This shaft carries cutter, rotor and fan in a 24,000 rpm router motor; 2,000 a year. Positions are in mm from its tool-end face.

- 0: ER32 socket, DIN 6499, shanks to 20; M40 x 1.5 collet nut to 14.2 at most, tightened to 135 N m against a hand spanner on the shaft.
- 32.3-58.3: M40 x 1.5 lock nut.
- 58.3-98.3: two 7008 bearings with spacer, fitted from the tool end.
- 116.3-131.3: balance ring, bore 31; then to 246.3 rotor and second ring, bore 30; all fitted from the rear.
- 254.3-282.3: two 7004 bearings; M20 x 1 left-hand nut to 292.3.
- 293.3-298.8: cover, bore 19, not touching.
- 299.8-313.8: sealing ring and fan, bore 16, fan driven by flats 13 across; disc and M5 screw behind.

Load: 500 N sideways and 300 N axially, 12.7 ahead of the face; motor torque 1.79 N m. Fine wood dust.

The largest torque on this shaft comes from the operator's spanner, not from the motor. Flats 34 mm across and 14 mm long lie between collet nut and lock nut. Where they begin, the taper is still 27.1 mm wide; as a 34 mm tube the neck sees 135,000 / 4,600 = 29 MPa.

- **Material:** 42CrMo4, turned, milled and nitrided, for hard wearing faces in the taper. Journals, shoulders, seats and taper are then ground; reliefs let the wheel run out at the shoulders.
- **Tool bore:** 21 mm behind the taper, so a 20 mm shank can pass.
- **Journals:** 40.006 and 20.004 mm keep the inner rings tight at speed. Shoulders of 48 and 25 mm stop them.
- **Rotor seat:** 30.04 mm, 0.04 mm tight. Even 10 MPa of remaining pressure holds 10 x 0.1 x π x 30 x 100 x 0.015 = 140 N m.
- **Front ring's seat:** 31.04 mm. The ring passes the rotor seat with 0.48 mm a side before it grips.
- **Tail:** an M5 thread for the fan's screw, with a 60° centre for grinding.

The model, in CadQuery:

```python
"""Shaft. z = 0 is the collet's face; the shaft's own tool-end face lies at z = 12.7, and z rises toward the fan."""

import math
import cadquery as cq

BODY_L = 200
CORE_DRILL = {3: 2.5, 4: 3.3, 5: 4.2}
TAPPED = {3: (4.8, 5.6), 4: (9.5, 11), 5: (14, 16.5)}  # depth of thread and of drill
ER_MOUTH = 32
ER_ANGLE = 8
ER_DEPTH = 34
ER_THREAD = 40
COLLET_CONE = 5.5
COLLET_GAUGE = 7.2
NUT_D = 50
FRONT_BORE = 40
FRONT_B = 15
REAR_BORE = 20
REAR_B = 12
FRONT_JOURNAL, REAR_JOURNAL = FRONT_BORE + 0.006, REAR_BORE + 0.004  # k4: the inner rings stay tight at full speed
FRONT_GAP, REAR_GAP = 10, 4  # lengths of the spacers
FRONT_SHOULDER = 48
REAR_SHOULDER = 25
WAVE_T = 0.5
WAVE_H = 2
WAVE_SPRINGS = 2
NOSE_L = 32
CAP_SPIGOT = 3
LOCK_PILOT_L = 6
LOCK_RELIEF_W = 3
STACK_L = 100
ROTOR_BORE = 30
ROTOR_SHRINK = 0.04
BALANCE_L = 15
FRONT_BALANCE_BORE = 31
SEAT_FLANGE_T = 5
SEAT_L = 38
SEAT_LIP = 2.5
COVER_T = 3.5
COVER_RECESS = 1
SEAL_LAND = 18.5
COVER_BOSS_H = 3
RING_T = 2
RING_GAP = 1
FAN_SEAT = 16
FAN_FLATS = 13
FAN_H = 12
DISC_RECESS = 2
NECK_D, NECK_FROM, NECK_TO, FLATS, FLATS_TO = 37, 30, 46, 34, 44
TOOL_BORE, TOOL_DEPTH, CENTRE_D = 21, 48, 8
Z_BODY = 100
Z_MOUTH = COLLET_CONE + COLLET_GAUGE
Z_CAP = Z_BODY - NOSE_L
Z_FRONT = Z_CAP + CAP_SPIGOT
Z_SHOULDER = Z_FRONT + 2 * FRONT_B + FRONT_GAP
Z_STACK = Z_BODY + 44
Z_END = Z_BODY + BODY_L
Z_SPRING = Z_END - SEAT_L + SEAT_LIP
Z_REAR = Z_SPRING + WAVE_H + (WAVE_SPRINGS - 1) * WAVE_T
Z_REAR_NUT = Z_REAR + 2 * REAR_B + REAR_GAP
Z_COVER = Z_END + SEAT_FLANGE_T
Z_LAND = Z_COVER + COVER_RECESS
Z_RING = Z_COVER + COVER_T + COVER_BOSS_H + RING_GAP
Z_FAN = Z_RING + RING_T
Z_DISC = Z_FAN + FAN_H
Z_TAIL = Z_DISC + DISC_RECESS - 0.5


def tan(degrees):
    return math.tan(math.radians(degrees))


def chamfered(chain):
    """The contour of a turned piece, from corners (diameter, z) or (diameter, z, chamfer) with z rising."""
    points = [chain[0]]
    for before, corner, after in zip(chain, chain[1:], chain[2:]):
        if len(corner) == 2:
            points.append(corner)
            continue
        here = cq.Vector(corner[0] / 2, corner[1])
        for p in (before, after):
            cut = here + (cq.Vector(p[0] / 2, p[1]) - here).normalized() * corner[2]
            points.append((2 * cut.x, cut.y))
    return points + [chain[-1]]


def revolved(contour):
    return cq.Workplane("XZ").polyline([(d / 2, z) for d, z in contour]).close().revolve(360, (0, 0), (0, 1))


def tapped(size):
    """A blind tapped hole from z = 0 down: thread, the rest of the drilled hole and its point."""
    thread, drill = TAPPED[size]
    core = CORE_DRILL[size]
    return revolved([(0, -drill - 0.18 * core), (core, -drill), (core, -thread), (size, -thread), (size, 0), (0, 0)])


TAPER_END = ER_MOUTH - 2 * ER_DEPTH * tan(ER_ANGLE)
ROTOR_SEAT, BALANCE_SEAT = ROTOR_BORE + ROTOR_SHRINK, FRONT_BALANCE_BORE + ROTOR_SHRINK
Z_SEAT_FROM, Z_SEAT_STEP, Z_SEAT_TO = Z_STACK - BALANCE_L, Z_STACK - 2, Z_STACK + STACK_L + BALANCE_L + 1
Z_JOURNAL = Z_FRONT - LOCK_PILOT_L
NECK_STEP = (ER_THREAD - NECK_D) / 2
FRONT_THREAD_RELIEF, REAR_THREAD_RELIEF = (37.7, Z_JOURNAL - LOCK_RELIEF_W, Z_JOURNAL), (18.4, Z_REAR_NUT - 1, Z_REAR_NUT + 1.5)
FRONT_WHEEL_RELIEF, ROTOR_WHEEL_RELIEF, REAR_WHEEL_RELIEF = (39.4, Z_SHOULDER - 2, Z_SHOULDER), (30.4, Z_SEAT_FROM, Z_SEAT_FROM + 2), (19.4, Z_REAR, Z_REAR + 2)
NECK = [(ER_THREAD, NECK_FROM - NECK_STEP), (NECK_D, NECK_FROM), (NECK_D, NECK_TO), (ER_THREAD, NECK_TO + NECK_STEP)]
SHAFT = chamfered(
    [(0, Z_MOUTH), (ER_THREAD, Z_MOUTH, 1), *NECK, (ER_THREAD, FRONT_THREAD_RELIEF[1]), (FRONT_JOURNAL, Z_JOURNAL), (FRONT_JOURNAL, Z_SHOULDER),
     (FRONT_SHOULDER, Z_SHOULDER, 0.3), (FRONT_SHOULDER, Z_SEAT_FROM, 2), (BALANCE_SEAT, Z_SEAT_FROM), (BALANCE_SEAT, Z_SEAT_STEP),
     (ROTOR_SEAT, Z_SEAT_STEP + 1), (ROTOR_SEAT, Z_SEAT_TO, 1), (REAR_SHOULDER, Z_SEAT_TO), (REAR_SHOULDER, Z_REAR, 0.3),
     (REAR_JOURNAL, Z_REAR), (REAR_JOURNAL, REAR_THREAD_RELIEF[1]), (REAR_BORE, REAR_THREAD_RELIEF[2]), (REAR_BORE, Z_LAND - (REAR_BORE - SEAL_LAND) / 2),
     (SEAL_LAND, Z_LAND), (SEAL_LAND, Z_RING), (FAN_SEAT, Z_RING), (FAN_SEAT, Z_TAIL, 0.3), (0, Z_TAIL)])
SOCKET = [(0, Z_MOUTH), (ER_MOUTH, Z_MOUTH), (TAPER_END, Z_MOUTH + ER_DEPTH), (TOOL_BORE, Z_MOUTH + ER_DEPTH),  # ER32
          (TOOL_BORE, Z_MOUTH + TOOL_DEPTH), (0, Z_MOUTH + TOOL_DEPTH + 0.3 * TOOL_BORE)]

shaft = revolved(SHAFT)
for d, start, end in (FRONT_THREAD_RELIEF, FRONT_WHEEL_RELIEF, ROTOR_WHEEL_RELIEF, REAR_WHEEL_RELIEF, REAR_THREAD_RELIEF):
    shaft = shaft.cut(cq.Workplane("XY", origin=(0, 0, start)).circle(NUT_D / 2).circle(d / 2).extrude(end - start))
shaft = shaft.cut(revolved(SOCKET))

# fan screw and grinding centre
shaft = shaft.faces(">Z").workplane(origin=(0, 0, Z_TAIL)).cskHole(CORE_DRILL[5], CENTRE_D, 60, depth=CENTRE_D)
shaft = shaft.cut(tapped(5).translate((0, 0, Z_TAIL)))

# spanner flats
shaft = shaft.cut(
    cq.Workplane("XY", origin=(0, 0, NECK_FROM))
    .rarray(FLATS + NECK_D, 1, 2, 1)
    .rect(NECK_D, NECK_D)
    .extrude(FLATS_TO - NECK_FROM)
)

# flats on the tail that drive the fan
shaft = shaft.cut(
    cq.Workplane("XY", origin=(0, 0, Z_FAN - 0.5))
    .rarray(FAN_FLATS + FAN_SEAT, 1, 2, 1)
    .rect(FAN_SEAT, FAN_SEAT)
    .extrude(2 * FAN_H)
)

result = shaft
```
